Wanted: a hollow shaft that takes drive from a gearwheel to a reducer, with another shaft running through it. It turns at up to 880 rpm with a peak of 29 N·m, in grease. Distances are from its rear end, in mm.

- 0–7: a 35 × 47 × 7 bearing inside the end, for the inner shaft. That shaft is 38 across and needs 0.8 of end float.
- 6–32: gearwheel, bore 55, key 8 × 7 × 20, held by a 55 mm circlip behind it.
- 32–45: bearing 6911, 55 × 80 × 13.
- 48–56: lip seal for a 60 mm shaft.
- 271–279: lip seal for a 58 mm shaft.
- 297–323: the reducer's blind socket, bore 55, same key. Leave 0.8 of float.

It is pushed in nose first, through the 60 mm seal. We need 200 a year.

Torque hardly matters here: 29 N·m in a 55 × 42 mm tube makes about 1.3 MPa. The diameters come from what goes through and round it. A 42 mm bore leaves 2 mm all round the inner shaft, and 55 mm outside leaves 2.5 mm of wall under the key slots. Each key bears 29,000 / 27.5 = 1,055 N over 12 × 3 mm, about 29 MPa.

I start from ground precision tube of C45, 60 mm outside. Only the ends need turning. Towards the nose it steps down to 58 and then 55, with cones between that open the seal's lip as the sleeve goes in.

Neither seal can run on the steel as it comes. The tube is soft, about 200 HB, where a lip seal wants at least 45 HRC, and turning leaves a fine thread on the 58 mm face that pumps grease past the lip. So both running faces, at 47–57 and 270–280 mm, are induction-hardened to 50–55 HRC and then plunge-ground to Ra 0.2–0.8. The seals take a shaft to h11, so the 60 mm face may lose up to 0.19 mm in grinding.

The 6911 seat is ground slightly oversize, because its inner ring turns. Wheel and socket seats are 0.02 under size, to slide. At the rear the bore opens to 47 mm, 7.8 deep, for the small bearing and its float. Overall length is 321 mm, which stops short of the socket's floor.

The part in build123d (millimetres):

```python
"""J4 sleeve. It lies along z with its nose toward +z; its rear end, from which the brief counts, is at z = -68.

The J5 and J6 figures belong to the two shafts that run inside it.
"""

from math import acos, cos, hypot, pi, radians, sin, tan
from typing import NamedTuple
from build123d import *

X = Vector(1, 0, 0)
Z = Vector(0, 0, 1)
FOREARM_L = 1000
STOCK = 3  # machining stock on castings
SLIP = 0.02  # off a shaft that slides into its hub
TIGHT = 0.01  # the seat of a bearing's turning ring: k5 on a shaft, M7 in a hub
LEAD_IN = 0.6


class Seat(NamedTuple):
    """A stepped bore. A step is (diameter, depth); with a third word it is a fit, and has a lead-in."""
    at: tuple
    out: Vector
    steps: list
    over: float = 2 * STOCK  # how far the first step reaches above at


class Groove(NamedTuple):
    """A ring sunk in a face. With lead_in, what stands inside it is a spigot."""
    at: tuple
    out: Vector
    inner: float
    outer: float
    depth: float
    lead_in: float = 0


class Funnel(NamedTuple):
    """The lead-in of a bore that an O-ring enters: 30 degrees a side."""
    at: tuple
    out: Vector
    d: float
    depth: float = 2.5


class Flat(NamedTuple):
    """A milled face: all that stands on a rounded rectangle is taken off."""
    at: tuple
    out: Vector
    along: Vector
    length: float
    width: float
    radius: float = 1
    over: float = 4 * STOCK


class Gear(NamedTuple):
    module: float
    teeth: int
    start: float  # of the teeth, along the axis
    end: float
    hardened: bool = True

    @property
    def tip(self):
        return self.module * (self.teeth + 2)

    @property
    def backlash(self):
        """Off each tooth as it is cut."""
        return round(BACKLASH + self.hardened * QUENCH_GROWTH * self.module * self.teeth, 2)


class Key(NamedTuple):
    """DIN 6885 A. Hollow shafts take a smaller key than the standard gives their diameter."""
    width: float
    height: float
    length: float
    sunk: float  # in the shaft

    def reach(self, shaft):
        """From the axis to the floor of the hub's keyway."""
        return shaft / 2 + self.height - self.sunk + 0.3


def place(origin, z_way=Z, x_way=None):
    return Plane(origin=origin, x_dir=x_way, z_dir=z_way).location


def box(u0, u1, v0, v1, radius=0):
    return [(u0, v0, radius), (u1, v0, radius), (u1, v1, radius), (u0, v1, radius)]


def inset(corners, wall, least=3):
    """The corners of an anticlockwise outline, moved inward by wall."""
    moved = []
    for before, corner, after in zip(corners[-1:] + corners[:-1], corners, corners[1:] + corners[:1]):
        here = Vector(corner[:2])
        a, b = (Z.cross(way).normalized() for way in (here - Vector(before[:2]), Vector(after[:2]) - here))
        there = here + (a + b) * (wall / (1 + a.dot(b)))
        radius = corner[2] if len(corner) > 2 else 0
        moved.append((there.X, there.Y, radius and max(radius - wall * (1 if a.cross(b).Z > 0 else -1), least)))
    return moved


def outline(corners, on=Plane.XY):
    """A face through corners (u, v). A third number rounds the corner, or chamfers it if negative."""
    with BuildSketch() as sketch:
        Polygon(*[corner[:2] for corner in corners], align=None)
        for u, v, size in (corner for corner in corners if len(corner) > 2 and corner[2]):
            vertex = sketch.vertices().sort_by(lambda at: hypot(at.X - u, at.Y - v))[0]
            if size > 0:
                fillet(vertex, size)
            else:
                chamfer(vertex, -size)
    return on.location * sketch.face()


def turned(section, on=Plane.XY):
    """A section of (diameter, z) revolved about the z axis of a frame."""
    with BuildPart() as part:
        revolve(outline([(d / 2, *rest) for d, *rest in section], Plane.XZ), Axis.Z)
    return on.location * part.solid()


def block(corners, on, height, draft=0, edge=0):
    """An outline drawn out along its plane's normal, with draft and a rounded far edge."""
    way = on.z_dir * (1 if height > 0 else -1)
    with BuildPart() as part:
        extrude(outline(corners, on), abs(height), way, taper=0) if not draft else loft(
            [outline(corners, on), outline(inset(corners, abs(height) * tan(radians(draft)), 1), on.offset(height))], ruled=True)
        if edge:
            fillet(part.faces().sort_by(Axis(on.origin, way))[-1].edges(), edge)
    return part.solid()


def cutters(feature):
    """The room that a machined feature takes."""
    if isinstance(feature, Flat):
        half = feature.length / 2, feature.width / 2
        return [block(box(-half[0], half[0], -half[1], half[1], feature.radius), Plane(feature.at, feature.along, feature.out), feature.over)]
    if isinstance(feature, Groove):
        _, _, inner, outer, depth, lead = feature
        mouth = [(inner - 4 * lead, lead), (inner, -lead)] if lead else [(inner, 0.1)]
        return [turned([*mouth, (inner, -depth), (outer, -depth), (outer, mouth[0][1])], Plane(feature.at, z_dir=feature.out))]
    if isinstance(feature, Funnel):
        cone = [(feature.d + 2 * (z + feature.depth) * tan(radians(30)), z) for z in (-feature.depth - 1, 0.1)]
        return [turned([(0, cone[0][1]), *cone, (0, cone[1][1])], Plane(feature.at, z_dir=feature.out))]
    if isinstance(feature, Seat):
        section, level = [(0, feature.over)], feature.over
        for d, depth, *fit in feature.steps:
            mouth = min(level, 0)
            section += [(d + 2 * LEAD_IN, z) for z in sorted({level, mouth}, reverse=True)] + [(d, mouth - LEAD_IN)] if fit else [(d, level)]
            section.append((d, level := -depth))
        return [turned([*section, (0, level)], Plane(feature.at, z_dir=feature.out))]
    spots, out, d, depth, pitch, spot, reamed, runout = feature
    core, floor = (round(d - pitch + 0.01, 1), depth + runout * pitch) if pitch else (d - 0.3, depth + 1) if reamed else (d, depth)
    section = [(0, spot[1]), spot, (spot[0], 0), (d, 0)] if spot else [(0, 0.5), (d, 0.5)]
    section += [(d, -depth)] + ([(core, -depth), (core, -floor)] if core < d else [])
    tool = turned([*section, (0, -floor - core / 2 / tan(radians(59)))])
    return [place(at, out) * tool for at in spots]


def machine(*features):
    """Takes features off the part that is being built."""
    if features:
        add([cutter for feature in features for cutter in cutters(feature)], mode=Mode.SUBTRACT, clean=False)


class Reducer(NamedTuple):
    """Cycloidal reducer. The seating face of the case's flange is z = 0 and the carrier's face lies toward +z."""
    flange: tuple  # diameter, from, to
    rear: tuple  # the case behind the flange: diameter, end
    front: tuple  # and before it
    carrier: tuple  # diameter, back, face
    race: float  # section of the main bearings
    case_bolts: tuple  # circle, count, size
    carrier_bolts: tuple
    input: tuple  # diameter, from, to
    hollow: float
    input_race: tuple = ()  # outside and width of the two ball bearings that carry a central crank


J4_REDUCER = Reducer((206, 0, 23), (165, -30), (170, 53), (140, -28, 60), 8, (188, 12, 8), (106, 8, 10), (72, -33, 5), 42)
BACKLASH = 0.05  # off each tooth
QUENCH_GROWTH = 0.00045  # and this much of its pitch diameter, for growth and ovality, since no flank is ground after hardening
TUBE_SPLINE, SHAFT_SPLINE = Gear(1, 32, 108, 120, False), Gear(0.8, 18, 114, 124, False)  # splined sockets for the noses of the J5 and J6 shafts, counted back from z = 1000
KEY_8 = Key(8, 7, 20, 4)
KEY_6 = Key(6, 6, 14, 3.5)
CIRCLIPS = {12: (11.5, 1, 1.8), 20: (19, 1.2, 2.6), 45: (42.5, 1.75, 4.7), 55: (52, 2, 5.4), 28: (29.4, 1.2, -2.9)}  # DIN 471, 472: groove, thickness, width
NOSE_X = 262
J4_SEAL_X = 203
J4_WHEEL_X = -36
J5_WHEEL_X = -70
J6_WHEEL_X = -104
TAIL_BEARING_X = -126


def flank(module, teeth, backlash):
    """One side of a tooth's gap as (radius, angle from the gap's middle): an involute of 20 degrees."""
    pitch = module * teeth / 2
    base = pitch * cos(radians(20))
    involute = lambda angle: tan(angle) - angle
    root, tip = pitch - 1.25 * module, pitch + 1.15 * module
    start = max(root, base)
    radii = [start, start + 0.42 * (tip - start), tip]
    half = lambda r: pi / 2 / teeth + backlash / 2 / pitch - involute(radians(20)) + involute(acos(min(base / r, 1)))
    return [(r, half(r)) for r in [root] * (root < base - 0.05) + radii]


def gap_wire(left, right):
    """A gap's outline from the points of its two flanks, root first."""
    curves = [Edge.make_three_point_arc(*points[-3:]) for points in (left, right)]
    lines = [(left[0], right[0]), (left[-1], right[-1])] + [(points[0], points[1]) for points in (left, right) if len(points) > 3]
    return Wire(curves + [Edge.make_line(a, b) for a, b in lines])


def cut_teeth(gear):
    """Cuts spur teeth in the part that is being built, with a tooth on +x."""
    sides = [[Vector(r * cos(a), way * r * sin(a), gear.start - 0.01) for r, a in flank(gear.module, gear.teeth, gear.backlash)] for way in (1, -1)]
    gap = Solid.extrude(Face(gap_wire(*sides)), Z * (gear.end - gear.start + 0.02))
    with PolarLocations(0, gear.teeth, 180 / gear.teeth):
        add(gap, mode=Mode.SUBTRACT, clean=False)


def key_slot(key, shaft, z):
    """The milled slot of a key whose middle lies at z, on the +x side."""
    return Flat((shaft / 2 - key.sunk, 0, z), X, Z, key.length, key.width, key.width / 2 - 0.001, key.height)


def clip_groove(nominal, start, diameter=None):
    """The corners of a circlip's groove in a section, from start toward +z."""
    floor, thickness, _ = CIRCLIPS[nominal]
    diameter, end = diameter or nominal, start + thickness + 0.1
    return [(diameter, start), (floor, start), (floor, end), (diameter, end)]


RELIEF = 4  # where the broach runs out
TUBE_PILOT, SHAFT_PILOT = 29, 12  # they lead each long shaft into its spline, and centre it there
END_FLOAT = 0.8  # of each long shaft; it outlasts the length tolerances from the gearbox to the wrist
SLEEVE_TAIL, SLEEVE_NOSE = J4_WHEEL_X - 32, NOSE_X + J4_REDUCER.input[1] - END_FLOAT
SLEEVE_LAND, TUBE_SHOULDER = J4_SEAL_X - 4, SLEEVE_TAIL + 7
SPLINES = {axis: spline._replace(start=FOREARM_L - spline.end - 2, end=FOREARM_L - spline.start + RELIEF - 2 * END_FLOAT)
           for axis, spline in (("J5", TUBE_SPLINE), ("J6", SHAFT_SPLINE))}  # on the shafts, along the forearm
HOB_ROOM, NOSE_CONE = 12, 10


def splined_nose(axis, shaft, pilot):
    """The corners of a long shaft's front end: a cone that opens the seal, the hob's run-out, the spline and the pilot."""
    spline = SPLINES[axis]
    return [(shaft, spline.start - HOB_ROOM - NOSE_CONE), (spline.tip, spline.start - HOB_ROOM - 2), (spline.tip, spline.start - HOB_ROOM),
            (pilot + 0.2, spline.start - HOB_ROOM), (pilot + 0.2, spline.start), (spline.tip, spline.start), (spline.tip, spline.end, -1.5),
            (pilot - SLIP, spline.end), (pilot - SLIP, spline.end + 9, -1)]


SHAFTS = {  # section, with z along the forearm; keys as (key, shaft, z)
    "J4": ([(47, SLEEVE_TAIL, -0.5), (55 - SLIP, SLEEVE_TAIL, -0.6), *clip_groove(55, J4_WHEEL_X - 28.1, 55 - SLIP), (55 - SLIP, J4_WHEEL_X),
            (55 + TIGHT, J4_WHEEL_X + 0.5), (55 + TIGHT, J4_WHEEL_X + 13), (60, J4_WHEEL_X + 13), (60, SLEEVE_LAND - 4), (58, SLEEVE_LAND), (58, SLEEVE_NOSE - 3),
            (56.4, SLEEVE_NOSE), (55 - SLIP, SLEEVE_NOSE), (55 - SLIP, SLEEVE_NOSE + 25, -0.8), (42, SLEEVE_NOSE + 25, -0.5), (42, TUBE_SHOULDER + END_FLOAT),
            (47, TUBE_SHOULDER + END_FLOAT)], [(KEY_8, 55, J4_WHEEL_X - 13), (KEY_8, 55, SLEEVE_NOSE + 12.5)]),
    "J5": ([(25, J5_WHEEL_X - 19, -0.5), (35 - SLIP, J5_WHEEL_X - 19, -0.6), (35 - SLIP, SLEEVE_TAIL), (35 + TIGHT, SLEEVE_TAIL + 0.5), (35 + TIGHT, TUBE_SHOULDER),
            (38, TUBE_SHOULDER), *splined_nose("J5", 38, TUBE_PILOT), (25, SPLINES["J5"].end + 9, -0.5)], [(KEY_6, 35, J5_WHEEL_X - 9.5)]),
    # The J6 shaft, innermost of the three, whirls above 2,600 rpm, and turns at 2,000 at most.
    "J6": ([(0, TAIL_BEARING_X - 12), (20 + TIGHT, TAIL_BEARING_X - 12, -0.6), *clip_groove(20, J5_WHEEL_X - 22, 20 + TIGHT), (20 + TIGHT, J5_WHEEL_X - 17),
            (22, J5_WHEEL_X - 16), *splined_nose("J6", 22, SHAFT_PILOT), (0, SPLINES["J6"].end + 9)], [(KEY_6, 20, J6_WHEEL_X - 11)])}
axis = "J4"

section, keys = SHAFTS[axis]
with BuildPart() as shaft:
    add(turned(section))
    machine(*[key_slot(*key) for key in keys])
    if axis in SPLINES:
        cut_teeth(SPLINES[axis])

result = shaft.part
```
